Every joint of a folding rule must click home when straight and when folded. This part supplies the force and the moving half of the lock; 4.5 million are needed a year.

Datum: the pivot axis and this part's working face.

- Facing plate: 0.15 mm above, with windows 2.44 mm long and 1.6 mm wide centred at ±6 mm. Around them it is flat steel, to a 6.9 mm radius.
- Rivet shank: 2.5 mm. The rivet is fast in this part's slat; the facing plate turns on it.
- Slat pocket: 32 x 9.8 mm. Four slits, 0.4 mm wide and 2.4 mm deep, lie along the slat at ±12 mm, ±4.5 mm across. They must take the torque.
- Behind: two studs at ±12 mm carry the part, with 0.75 mm of free room between them.
- Hold at least 0.5 N·m without moving; release near 0.9 N·m. Oiled friction is about 0.2.
- 10,000 openings.

Spring and lock can be one piece of 0.5 mm strip: C67S spring steel (listed as C45), formed soft in a progressive die, then hardened and epoxy-coated.

Two catches are embossed at ±6 mm. Each is 0.45 mm high with a 1.8 x 1 mm top and 45° flanks. At the facing plate, 0.15 mm up, a catch is exactly 1.6 mm wide, so its flanks wedge on the window's edges without play. It must climb 0.3 mm to leave, and the 0.75 mm behind the plate gives it room.

I estimate 50 N per catch at the top, to be tested. Friction raises the 45° push by 1.5, so release takes 2 x 50 x 6 x 1.5 = 900 N·mm.

The middle is 9.5 mm wide, leaving 6.9 mm of steel beside the 2.6 mm hole, then narrows to 6 mm waists. Four tangs, 5 mm long and 2.3 mm deep, press into the slits. The plate is made bowed and sits flat under preload.

The model, in CadQuery:

```python
"""Spring plate. A bow spring, drawn pressed flat as it sits; it bends away from the facing plate when the catches climb out of the windows."""

import cadquery as cq

GAP = 0.25
STRIP, PLATE_L, PLATE_R, WAIST_W = 0.5, 29, 0.4, 6
LEAF_L, LEAF_W = 17, 9.5  # the spring plate's wide middle
TANG_SPAN, TANG_W, TANG_DEPTH, TANG_BEND, TANG_TIP = LEAF_W, 5, 2.3, 0.75, 0.5
TANG_X = (PLATE_L - TANG_W) / 2
CATCH_X, CATCH_L, CATCH_W, CATCH_R = 6, 1.8, 1, 0.3  # flat top, with flanks at 45 degrees
PROUD = 0.1  # the facing plate stands this far above its bare wood, the spring plate is level with its own
LIFT = 0.3
CATCH_H = GAP - PROUD + LIFT
SHANK_D = 2.5
PLATE_HOLE = SHANK_D + 0.1  # clears the rivet's shank


def plate_body(length, width):
    """A strip with a wide middle, a pivot hole and four tangs, which lie along the grain and carry the torque."""
    base = cq.Workplane("XY", origin=(0, 0, -TANG_DEPTH))
    inside = (
        base.box(PLATE_L, TANG_SPAN - 2 * STRIP, TANG_DEPTH - STRIP, centered=(True, True, False))
        .edges("|X and >Z")
        .fillet(TANG_BEND)
    )
    sides = (
        cq.Workplane("XY")
        .rarray(1, WAIST_W + TANG_SPAN, 1, 2)
        .rect(PLATE_L - 2 * TANG_W, TANG_SPAN)
        .extrude(-TANG_DEPTH)
        .edges("|Z")
        .fillet(PLATE_R)
    )
    tangs = (
        base.box(PLATE_L, TANG_SPAN, TANG_DEPTH, centered=(True, True, False))
        .edges("|X and >Z")
        .fillet(TANG_BEND + STRIP)
        .cut(inside)
        .cut(sides)
        .faces("<Z")
        .edges("|Y")
        .chamfer(TANG_TIP)
    )
    outline = (
        cq.Workplane("XY")
        .rect(length, width)
        .extrude(-STRIP)
        .edges("|Z")
        .chamfer((width - WAIST_W) / 2)
        .union(cq.Workplane("XY").rect(PLATE_L, WAIST_W).extrude(-STRIP))
        .edges("|Z")
        .filter(lambda e: abs(e.Center().x) < TANG_X)
        .fillet(PLATE_R)
    )
    return tangs.union(outline).faces(">Z").workplane(origin=(0, 0, 0)).hole(PLATE_HOLE)


catch_foot = (
    cq.Sketch()
    .rect(CATCH_L + 2 * CATCH_H, CATCH_W + 2 * CATCH_H)
    .vertices()
    .fillet(CATCH_R + CATCH_H)
    .reset()
)
catch_top = cq.Sketch().rect(CATCH_L, CATCH_W).vertices().fillet(CATCH_R).reset()
catch = (
    cq.Workplane("XY")
    .placeSketch(catch_foot, catch_top.moved(cq.Location(cq.Vector(0, 0, CATCH_H))))
    .loft(ruled=True)
)

plate = plate_body(LEAF_L, LEAF_W)
for x in (-CATCH_X, CATCH_X):  # two embossed catches, hollow from behind
    plate = plate.union(catch.translate((x, 0, 0))).cut(catch.translate((x, 0, -STRIP)))

result = plate
```
